Theatre staff push and steer a 190 kg robot cart by a bar across its back. Design the bar itself.

- Two clamps with 25.05 mm bores, each 15 mm wide, hold it 187 mm to either side of the cart's middle.
- Turned caps, 3 mm thick outside, close its ends. Their plugs are 20.8 mm across and 8 mm long, and are glued in.
- Both hands must fit side by side, also outside the clamps. With its caps the bar may be 700 mm long at most.
- Load: 400 N in any horizontal direction across the bar, at any place along it, ends included.
- It is gripped with wet gloves and wiped with disinfectant many times a day, so paint would soon wear off.
- 60 a year.

A straight tube is all that two clamps and two caps ask for. Stainless 304, sawn to length and polished, needs no coating that gloves and disinfectant could wear away.

The clamps fix the outside at 25 mm, which is also a comfortable grip. The caps' plugs fit a 21 mm bore, so the wall is 2 mm. The tube is 616 mm long, or 622 mm with its caps. That leaves 116.5 mm outside each clamp, enough for a hand.

The worst push is at one end: 400 N × 116.5 mm = 46.6 N m. The tube's section modulus is 770 mm³, so the stress is 61 MPa, under a third of what annealed 304 bears before it yields. A push in the middle, 187 mm from either clamp, gives at most 49 MPa.

There are no holes: the clamps hold by friction, so nothing weakens the tube or traps dirt.

The model, in CadQuery:

```python
"""Push bar: the tube without its caps, along Z from one end; the cart's middle is at z = 308."""

import cadquery as cq

BAR_D = 25
BAR_LENGTH = 622
BAR_WALL = 2
BAR_CAP_T = 3

result = (
    cq.Workplane("XY")
    .circle(BAR_D / 2)
    .circle(BAR_D / 2 - BAR_WALL)
    .extrude(BAR_LENGTH - 2 * BAR_CAP_T)
)
```
